A carriage plate on a wall-working gantry needs an outrigger that carries its cable chain and guides its cables.

All distances are from the plate's front edge; heights are from the carriage's middle.

- The part lies against the plate's flat back. M5 screws come through the plate 18 and 88 mm behind the edge, 30 mm above and below the middle.
- The chain's bracket rests on the part's top, at +40 mm, with M5 screws 86.5 and 118.5 mm in front of the edge.
- Cable guides sit on the top and underside, at +40 and -40 mm. Each has one M5 screw, 157 mm in front.
- Chain and cables pull down with up to 50 N, 96.5 mm in front and 98 mm out from the plate's back.
- A ball-nut housing begins 106 mm behind the edge.
- Needed: ten a year.

Every neighbour is held by M5 screws in a line or on an edge, and that suits 20 series slot profile. An 80 x 20 section, stood on edge, puts its top and underside at +40 and -40 mm and presents its strong way to the chain's weight.

Its side has four slots. The outer two lie 30 mm above and below the middle, right behind the plate's screws. The slots in the top and underside take the bracket and the cable guides. Nothing is drilled: the part is one saw cut at each end.

At 270 mm it runs from 167 in front of the plate's edge to 103 behind it. That leaves 10 mm beyond the cable guides' screws and 3 mm to the nut housing. The chain's 50 N acts 114.5 mm from the nearest plate screws, a moment of only 5.7 N m. It also hangs 98 mm out from the plate's back, which tips the part off the plate with 4.9 N m. Over the 60 mm between the two rows of screws that is 82 N on the upper row, little for M5.

The model, in FreeCAD:

```python
"""Y beam.

Z = 0 is its front end, 167 mm in front of the plate's edge, and Z runs back along the part.
X points up from the carriage's middle, and Y toward the plate.
"""

import FreeCAD as App
import Part
from FreeCAD import Vector

UP = Vector(0, 0, 1)


def mirrored(half):
    """A closed outline from its right half, given from the bottom up."""
    return half + [(-x, y) for x, y in reversed(half)]


# 20 series, slot 6; core for M5
grid = 20
slot = 6.2  # opening
lip = 1.8
skin = 1.8
cavity = 5.5  # half its width
depth = 6.1
web = 1.1  # step of the diagonal web
core = 4.2
radius = 1.5

cells = 4  # side by side along X; the bar runs along Z from 0
Y_BEAM_LENGTH = 270


def outline(corners):
    """A face through corners (x, y)."""
    points = [Vector(x, y, 0) for x, y in corners]
    return Part.Face(Part.makePolygon(points + points[:1]))


half = grid / 2
centres = [(k - (cells - 1) / 2) * grid for k in range(cells)]
floor = half - depth
flank = [(floor - web, floor), (cavity, cavity + web), (cavity, half - skin)]
groove = outline(mirrored(flank + [(slot / 2, half - lip), (slot / 2, half + 1)])).extrude(UP * Y_BEAM_LENGTH)
near, far = cavity + skin, half - skin
rise = [(depth, floor - web), (half - near, near - web), (half - near, far)]
chamber = outline(mirrored([(x, -y) for x, y in reversed(rise)] + rise)).extrude(UP * Y_BEAM_LENGTH)

bar = Part.makeBox(cells * grid, grid, Y_BEAM_LENGTH, Vector(-cells * half, -half, 0))
bar = bar.makeFillet(radius, [e for e in bar.Edges if abs(e.Length - Y_BEAM_LENGTH) < 1e-6])

cuts = [Part.makeCylinder(core / 2, Y_BEAM_LENGTH, Vector(x, 0, 0)) for x in centres]
for x, angle in [(x, a) for x in centres for a in (0, 180)] + [(centres[0], 90), (centres[-1], -90)]:
    cuts.append(groove.rotated(Vector(0, 0, 0), UP, angle).translated(Vector(x, 0, 0)))
for x in centres[1:]:
    cuts.append(chamber.translated(Vector(x - half, 0, 0)))

result = bar.cut(cuts)
Part.show(result)
```
